Please draw a small folding tool that cuts cord up to 4 mm thick when it is pulled toward the hand. Datum: its pivot, a 4.96 mm barrel; opened, the tool points along x. It has 2 mm of width, between washers 9 mm across.

A sprung latch locks it. The latch's lip comes from -y and presses toward the pivot with about 8 to 14 N. Locked, the lip's end lies 5.3 mm from the pivot, from x = -1.8 to 0.7, and its sides spread outward at 2° and 8°. The lip can lift to 6.5 mm. The tool folds through 181°, and the same lip must then keep it shut. Folded, it rests on a boss of 2.5 mm radius at (11.8, 6.1) in the tool's own frame.

Folded neighbours limit it to 48 mm long and y = -8.2 to 6.2, with y above -6.4 at x = 30 and above -2 at x = 45. The lock must hold 50 N at the tip. It gets wet. 100,000 a year.

Pulling calls for a hook whose mouth faces the hand, with the edge inside it. The throat has a radius of 2.05 mm, so a 4 mm cord seats in it. It is ground from one side at 45° through the whole 2 mm, which leaves a keen edge on one face. The hook's outer end is rounded, but its point has a radius of only 0.2 mm and can catch what lies behind the cord.

The base is a round of 6.5 mm radius on which the lip rides. Its notch copies the lip's 2° and 8° sides but is 0.5 mm deeper, so the lip wedges and takes up the play. At 50 N and 45 mm, the flank sees about 2250 / 5.9 = 380 N. On the other side a 20° slope lets the lip draw the tool shut against the boss.

A projection near the base, reaching to y = -8, gives the fingernail a hold when the tool is folded.

It is flat except for the edge, so I blank it from 2 mm 420 stainless, harden it to 54 HRC, and grind the throat.

The part in CadQuery (millimetres):

```python
"""Hook cutter."""

import cadquery as cq
from math import acos, asin, atan2, cos, degrees, hypot, radians, sin, tan


def polar(r, angle, about=(0, 0)):
    return about[0] + r * cos(radians(angle)), about[1] + r * sin(radians(angle))


def turned(point, angle):
    return polar(hypot(*point), degrees(atan2(point[1], point[0])) + angle)


def arc(r, start, end):
    """The corners of an outline that runs round the origin from one angle to another."""
    step = (end - start) / 4
    return [polar(r, start), *[(*polar(r / cos(radians(step)), start + k * step), r - 0.01) for k in (1, 3)], polar(r, end)]


TAIL = (90, 0.8)
LATCH_PIN = (78.3, -5.55)
PIVOT_HOLE = 5
BLADE = 2
CAM_R, CAM_FLAT, NOTCH, BOSS_R, LIP_R = 6.5, 5.3, (-1.8, 0.7), 2.5, 0.3
TAPER, NOTCH_FLOOR = (-2, 8), CAM_FLAT - 0.5  # the lip wedges between the notch's flanks and never reaches its floor
flank = lambda k, r: (NOTCH[k] + (r - CAM_FLAT) * tan(radians(TAPER[k])), -r)
SHUT, SHUT_RAMP, SEAT = 181.2, 20, 0.15  # the lip's corner bears on this slope and draws a tool shut; it lies deeper there than in an open tool
SHUT_R = turned((LIP_R - NOTCH[1], CAM_FLAT - SEAT + LIP_R), SHUT_RAMP + 180 - SHUT)[1] - LIP_R
SHUT_FOOT = (SHUT_R - NOTCH_FLOOR * cos(radians(SHUT_RAMP))) / sin(radians(SHUT_RAMP)), NOTCH_FLOOR
REACH = (TAIL[0] - LATCH_PIN[0], TAIL[1] - LATCH_PIN[1])
REST = turned(REACH, 180 - SHUT)[1] - BOSS_R - 0.02  # shut, a tool rests on the latch's boss
BASE = [(13.3, REST, 1.5), (9, REST, 2), (5, SHUT_FOOT[1], 2), (*SHUT_FOOT, 0.5),
        *arc(CAM_R, 90 - SHUT_RAMP + degrees(acos(SHUT_R / CAM_R)), 270 + degrees(asin(flank(0, CAM_R)[0] / CAM_R))),
        (*flank(0, NOTCH_FLOOR), 0.2), (*flank(1, NOTCH_FLOOR), 0.2), (*flank(1, 7), 0.4)]
HOOK_EYE, HOOK_R, HOOK_BEVEL = (37.3, 3.2), 2.05, 45
HOOK = [*BASE, (15.5, -8.1, 1), (17.1, -7.4, 0.4), (15.2, -5, 1), (15.9, -2.2, 1.5), (18.6, -2.2, 2), (23.4, -3.4, 4), (44.5, -1.15, 0.6), (45, 2.1, 1), (41.6, 5.1, 6),
        (37.4, 6.2, 0.2), (39.5, 3.9, 2), (38.7, 1.3, 1.4), (34.5, 1.6, 8), (19.8, 4.6, 10), (15.3, 5.7, 1)]


def outline(corners):
    """A closed outline, each corner (x, y, radius) rounded by its own radius."""
    sketch = cq.Workplane("XY")
    points = [cq.Vector(*c[:2]) for c in corners]
    for i, (corner, point) in enumerate(zip(corners, points)):
        radius = corner[2] if len(corner) > 2 else 0
        back = (points[i - 1] - point).normalized()
        ahead = (points[(i + 1) % len(points)] - point).normalized()
        half = back.getAngle(ahead) / 2
        start = point + back * (radius / tan(half))
        sketch = sketch.lineTo(start.x, start.y) if i else sketch.moveTo(start.x, start.y)
        if radius:
            middle = point + (back + ahead).normalized() * (radius / sin(half) - radius)
            end = point + ahead * (radius / tan(half))
            sketch = sketch.threePointArc(middle, end)
    return sketch.close()


hook = outline(HOOK).moveTo(0, 0).circle(PIVOT_HOLE / 2).extrude(BLADE / 2, both=True)

# its throat is ground through to a keen edge
throat = cq.Solid.makeCone(HOOK_R + BLADE / tan(radians(HOOK_BEVEL)), HOOK_R, BLADE, pnt=cq.Vector(*HOOK_EYE, -BLADE / 2))

result = hook.cut(cq.Workplane(obj=throat))
```
